In a small air cylinder this rod joins a piston to the tool plate and runs through a 6 mm ball bushing and a 6 mm lip seal. Taking the rod's shoulder as datum, a 0.8 mm washer lies against it, then the piston, which has a 4.25 mm centring bore 3.5 mm deep and an M4 thread below that down to 10.5 mm; in the other direction the plate's 6 mm socket begins at 92 mm and is 2 mm deep, and an M3 screw reaches 7.3 mm past its floor. The rod carries 55 N of thrust and 2.5 N of side load 100 mm from the shoulder, with the bushing's middle 15.4 mm from the shoulder at full stroke. Yearly need: 10,000.

Balls roll directly on this rod, so it is 100Cr6 bearing steel: turned, hardened, ground and hard chromed. It is ground 0.03 mm under 6 mm, and the chrome brings it up to a close running fit. Only the 6 mm diameter is chromed, over its full 94 mm. The pilot and both threads are masked: 0.013 mm of chrome a side would bring the 4.24 mm pilot to 4.266 mm, too big for the piston's 4.25 mm bore. Side load bends it by 2.5 x 84.6 = 212 N mm, only about 10 MPa on a 6 mm section.

The plate end stops 94 mm from the shoulder, on the socket's floor. Its M3 thread is 8.5 mm deep for the 7.3 mm of screw, so the screw clamps before it bottoms. A 0.3 mm lead-in at 30 degrees lets the end pass the lip seal.

At the piston end a thread alone would centre poorly. A ground 4.24 mm pilot does that job, with a 3.9 mm relief at the shoulder for the grinding wheel. The M4 stud ends 10 mm below the shoulder, clear of the bottom of the piston's thread.

The part in build123d (millimetres):

```python
"""Piston rod A."""

import math
from build123d import *

ROD_D = 6
SEAL_ANGLE = 30  # of the lead-ins that a seal passes
TAP_DRILL = {3: 2.5, 4: 3.3, 5: 4.2}
DRILL_POINT = 140
HOUSING_L = 105
PLATE_GAP = 9
CAP_M = 3
ROD_SOCKET = 2  # rod A stands this deep in the plate
ROD_PLAY = 0.03  # ground to h6 so far under size; 13 microns of chrome bring it to 6 g6
ROD_LEAD = 0.3  # lead-in for the rod seal
ROD_THREAD = 8.5  # in the end of rod A
ROD_DRILL = 10
ROD_SINK = 3.4
PILOT_D = 4.25  # centres the piston
PILOT_PLAY = 0.01
PILOT_L = 3
PILOT_RELIEF_D = 3.9  # for the grinding wheel, at the shoulder
PILOT_RELIEF_W = 0.6
STUD_M = 4  # screwed into the piston with thread lock
STUD_L = 10
STUD_CHAMFER = 0.5
PISTON_Z = 7
PISTON_L = 14.2
WASHER_T = 0.8
PLATE_Z = HOUSING_L + PLATE_GAP
ROD_Z = PISTON_Z + PISTON_L + WASHER_T
ROD_A_L = PLATE_Z + ROD_SOCKET - ROD_Z


def half_section(*points):
    """A sketch to revolve about z, from (diameter, z) corners."""
    with BuildSketch(Plane.XZ) as sketch:
        with BuildLine():
            Polyline([(d / 2, z) for d, z in points], close=True)
        make_face()
    return sketch.sketch


def drill_point(d):
    return d / 2 / math.tan(math.radians(DRILL_POINT / 2))


def ramp(rise, angle=SEAL_ANGLE):
    """The length along the axis of a cone that rises so far."""
    return rise / math.tan(math.radians(angle))


def tapped_hole(m, thread, drilled, sink, flat=False):
    """The room of a countersunk, blind tapped hole that runs from z = 0 down."""
    core = TAP_DRILL[m]
    point = 0 if flat else drill_point(core)
    with BuildPart() as hole:
        revolve(half_section((0, 0), (sink, 0), (m, (m - sink) / 2), (m, -thread), (core, -thread), (core, -drilled), (0, -drilled - point)), Axis.Z)
    return hole.part


def rims(part, d):
    """The circular edges of that diameter."""
    return part.edges().filter_by(GeomType.CIRCLE).filter_by(lambda edge: abs(2 * edge.radius - d) < 1e-4)


def rod_blank(length):
    """A rod from its shoulder at z = 0 up, with the piston's pilot and stud below."""
    d, pilot = ROD_D - ROD_PLAY, PILOT_D - PILOT_PLAY
    with BuildPart() as rod:
        revolve(half_section((0, 0), (d, 0), (d, length - ramp(ROD_LEAD)), (d - 2 * ROD_LEAD, length), (0, length)), Axis.Z)
        revolve(half_section((0, 0), (PILOT_RELIEF_D, 0), (PILOT_RELIEF_D, -PILOT_RELIEF_W), (pilot, -PILOT_RELIEF_W), (pilot, ramp((pilot - STUD_M) / 2) - PILOT_L),
                             (STUD_M, -PILOT_L), (STUD_M, -STUD_L), (0, -STUD_L)), Axis.Z)
        chamfer(rims(rod, STUD_M).sort_by(Axis.Z)[0], STUD_CHAMFER)
    return rod.part


with BuildPart() as rod:
    add(rod_blank(ROD_A_L))
    with Locations((0, 0, ROD_A_L)):
        add(tapped_hole(CAP_M, ROD_THREAD, ROD_DRILL, ROD_SINK), mode=Mode.SUBTRACT)

result = rod.part
```
